The upper rotor of a vacuum robot is a cup, keyed to a 25 mm shaft and held down by a lock nut. The nut would sit at the bottom of the cup, where nobody can tighten it. Design what goes between them.

Datum is the cup's floor. The cup is 76 across inside and its rim is at 20. The nut is M25 x 1.5, 38 across and 12 wide, with a contact face of 33. Its radial locking screws, in 6 mm holes, sit 7.2 above that face and need a key from the side. The shaft will be cut to end 1.5 above the nut, and a fixed cover begins at 36.

The key carries the torque; your part only passes on the nut's clamping force, squarely. It turns at 30 rpm in process vacuum.

The length is the real choice. The locking screws' holes begin 7.2 - 3 = 4.2 mm above the nut's face and must clear a rim at 20, so anything under 15.8 mm leaves them partly hidden. I take 18 mm. The holes then clear the rim by 2.2 mm, and the shaft ends at 31.5, still 4.5 below the cover.

The outside is 33 mm, the same as the nut's contact face, so the force goes straight down a plain tube. The bore is 25.1 mm, which slides over the shaft.

Square ends matter more than strength, because a tilted spacer would bend the shaft when the nut is tightened. It is turned from 304 hollow bar and its ends are ground. Chamfers of 0.2 mm keep burrs off the faces.

CAD program (FreeCAD, mm):

```python
"""Rotor spacer."""

import FreeCAD as App
import Part
from FreeCAD import Vector

RING_EDGE = 0.2
SPACER_PLAY = 0.1
MIDDLE_BEARING_BORE = 25
MIDDLE_NUT_FACE = 33
ROTOR_SPACER_H = 18  # lifts the inner nut out of the turn rotor's cup, where spanner and key reach it

bore = MIDDLE_BEARING_BORE + SPACER_PLAY
outside = MIDDLE_NUT_FACE
height = ROTOR_SPACER_H

ring = Part.makeCylinder(outside / 2, height).cut(Part.makeCylinder(bore / 2, height))
rims = [e for e in ring.Edges if isinstance(e.Curve, Part.Circle)]
ring = ring.makeChamfer(RING_EDGE, rims)

result = ring
Part.show(result)
```
